Four props hold up the roof of a robot's plastic end covers, two at each end, so 800 are needed a year. Each stands on a 4 mm steel floor with a 5.5 mm hole, and the underside of the 3 mm ABS roof is 160 mm above that floor; a self-adhesive rubber disc, 20 mm across and 3 mm thick, goes between prop and roof and should be squeezed by about half a millimetre. Someone may step on the cover and put 800 N on one prop, and the cover must lift straight off without tools at this point.

The height follows from the gap: 160 − 3 + 0.5 = 157.5 mm, so the cover's own weight sits on slightly squeezed rubber and doesn't rattle. Nothing fastens the top, and the cover lifts off.

I turn the pillar from 6061 bar. The shank is 12 mm thick. As a column fixed only at its foot it buckles at about π² × 69,000 × 1,018 / 315² = 7,000 N, nearly nine times the load.

The top widens to 20 mm to carry the whole rubber disc and spread the load on the ABS. A cone leads into this head, which avoids a sharp step. The foot has an M5 thread 12 mm deep, for one screw from under the floor. That end is flat and only lightly chamfered, because it keeps the pillar upright.

The part in build123d (millimetres):

```python
"""Shell pillar."""

from build123d import *

WALL = 3
TOWER_Z = 267
BUFFER_T = 3
STEEL_T = 4
PLATFORM_Z = 100
PLATFORM_TOP = PLATFORM_Z + STEEL_T
PITCHES = {3: 0.5, 4: 0.7, 5: 0.8, 6: 1, 8: 1.25, 12: 1.75}
CORE = {3: 2.5, 4: 3.3, 5: 4.2, 6: 5, 8: 6.8, 12: 10.2}
UP = (Align.CENTER, Align.CENTER, Align.MIN)
Z = Vector(0, 0, 1)


def at(point, way=Z, x=None):
    """A place whose z axis points along way."""
    return Location(Plane(point, x_dir=x, z_dir=way))


def outline(corners, plane=Plane.XY):
    """A closed outline; a third number rounds that corner."""
    with BuildSketch() as sketch:
        Polygon(*[c[:2] for c in corners], align=None)
        for radius in sorted({c[2] for c in corners if len(c) > 2}):
            spots = [Vector(c[:2]) for c in corners if c[2:] == (radius,)]
            fillet([v for v in sketch.vertices() if any((Vector(v) - s).length < 1e-6 for s in spots)], radius)
    return plane * sketch.sketch


def spin(profile):
    revolve(outline(profile, Plane.XZ), Axis.Z)


def rod(spots, d, length, way=Z, mode=Mode.ADD):
    with Locations(*[at(p, way) for p in spots]):
        Cylinder(d / 2, length, align=UP, mode=mode)


def drill(spots, d, depth, way=-Z):
    rod(spots, d, depth, way, Mode.SUBTRACT)


def tap(spots, d, depth, way=-Z):
    """A blind thread, drilled three pitches deeper."""
    drill(spots, d, depth, way)
    drill(spots, CORE[d], depth + 3 * PITCHES[d], way)


SHELL_PILLAR_L = TOWER_Z - WALL - PLATFORM_TOP - BUFFER_T + 0.5
PILLAR_THREAD = 12


def pillar_profile(length):
    return [(0, 0), (5.5, 0), (6, 0.5), (6, length - 7), (10, length - 3), (10, length), (0, length)]


length = SHELL_PILLAR_L

with BuildPart() as pillar:
    spin(pillar_profile(length))
    tap([(0, 0, 0)], 5, PILLAR_THREAD, Z)

result = pillar.part
```
